Two ball bearings carry a robot's drive wheel. This piece keeps their inner rings apart on the turning axle.

- Axle: 15 mm diameter.
- Bearings: 6002, sealed; the inner rings are 20.4 mm across at their faces.
- The outer rings are held 15.3 mm apart by a fixed sleeve with a 28 mm bore. The inner rings must have the same distance, or the bearings are loaded against each other.
- It turns with the axle and must touch neither the seals nor the fixed sleeve.
- Axial load: up to 265 N, when the tipped robot slides sideways on one tyre.
- Indoors, dry. Two per robot, 240 a year.

Length is what matters here: 15.3 mm, the same as between the outer rings, with square ends. A sleeve turned, bored and parted off from 6061-T6 bar gives that directly.

The bore is 15.2 mm, so it slides over the 15 mm axle without a press; the bearing rings locate the axle, not this sleeve. Outside it measures 19 mm. That stays inside the 20.4 mm ring face, clear of the seals, and leaves 4.5 mm all round to the fixed sleeve.

The end faces, 18.4 mm across inside their chamfer, have π/4 × (18.4² − 15.2²) = 84 mm², so 265 N presses them with 3.1 MPa. Steel would add nothing. The outer edges are broken by 0.3 mm, so that no burr holds a ring off its face.

The part in FreeCAD (millimetres):

```python
"""Inner spacer."""

import FreeCAD as App
import Part
from FreeCAD import Vector

CARRIER_X = 138
CARRIER_THICK = 22
HUB_X = CARRIER_X + CARRIER_THICK
REGISTER_DEEP = 2.5
HUB_LONG = 34
HUB_LIP = 3
BEARING_BORE = 15
BEARING_WIDE = 9
END_PLAY = 0.2
INNER_BEARING_X, OUTER_BEARING_X = HUB_X - REGISTER_DEEP + END_PLAY, HUB_X + HUB_LONG - HUB_LIP - BEARING_WIDE
SPACER_LONG = OUTER_BEARING_X - INNER_BEARING_X - BEARING_WIDE
outside = BEARING_BORE + 4
bore = BEARING_BORE + 0.2
long = SPACER_LONG
lead = 0.3

piece = Part.makeCylinder(outside / 2, long)
piece = piece.makeChamfer(lead, [e for e in piece.Edges if isinstance(e.Curve, Part.Circle)])
piece = piece.cut(Part.makeCylinder(bore / 2, long + 2, Vector(0, 0, -1)))

result = piece
Part.show(result)
```
